A fork turns in the frame on a sealed ball bearing. This ring sits between the fork and the lower bearing's inner ring. Heights are from the fork's shoulder.

- Fork: a ground seat 30.06 mm in diameter and 6 mm long, above a shoulder of 32 mm diameter. The ring must stay on the fork when the fork is taken out.
- Bearing: its lower face is at 3 mm. The inner ring has a 45 degree chamfer, from 35 mm diameter at that face to 30.2 mm, and must be centred by it.
- The frame's bearing cup, 45 mm in outside diameter, ends at 3 mm too. It must not rub, and spray should be kept out of the gap.
- Thrust: up to 1,100 N when hard braking puts all the weight on the front wheel.
- Road water and salt.
- Needed: 20,000 a year.

The bearing needs a 45 degree cone that runs true with the fork's seat, so I turn cone and bore together from steel tube. Free-cutting steel suits a small turned ring at this volume, and blackening gives it some protection from water. It does little against salt, so the ring must also be greased all over when it is fitted, and again whenever the fork is out.

The bore is 30.0 mm, a 0.06 mm press on the seat, which keeps the ring on the fork. A 0.4 mm chamfer starts the press and clears the corner at the shoulder. The cone runs from 35 mm diameter at a height of 3 mm to 31 mm at 5 mm, so it fills the bearing's chamfer and takes both thrust and centring.

Below it, a 2 mm thick flange shields the joint from below and leaves 1 mm to the cup's face, so the two don't rub. A flat flange that ended level with the outside of the cup, at 45 mm diameter, would leave that 1 mm open all round to spray from the side, which would wash out any grease there. So the flange reaches 49 mm, and its edge turns up into a lip round the cup. The lip is 46 mm in diameter inside, 0.5 mm clear of the cup all round, and rises to a height of 5 mm, 2 mm past the cup's end. It would also catch rain that runs down the cup, so the gap is packed with waterproof grease up to the top of the lip at assembly, and again whenever the fork is out, with the bearing's own seals behind it. The model below is of the bare ring only, and includes neither the grease on the ring nor the packing in the gap.

The part in CadQuery (millimetres):

```python
"""Crown race."""

import cadquery as cq

RACE_BORE = 30
CUP_D = 45
CONE_R = 17.5
CONE_DEPTH = 2
LIP_GAP = 0.5  # between the lip and the outside of the cup
LIP_WALL = 1.5

bore = RACE_BORE / 2
lip = CUP_D / 2 + LIP_GAP

result = (
    cq.Workplane("XZ")
    .polyline(
        [
            (bore + 0.4, 0),
            (lip + LIP_WALL, 0),
            (lip + LIP_WALL, 3 + CONE_DEPTH),
            (lip, 3 + CONE_DEPTH),
            (lip, 2),
            (CONE_R, 2),
            (CONE_R, 3),
            (CONE_R - CONE_DEPTH, 3 + CONE_DEPTH),
            (bore, 3 + CONE_DEPTH),
            (bore, 0.4),
        ]
    )
    .close()
    .revolve(360, (0, 0, 0), (0, 1, 0))
)
```
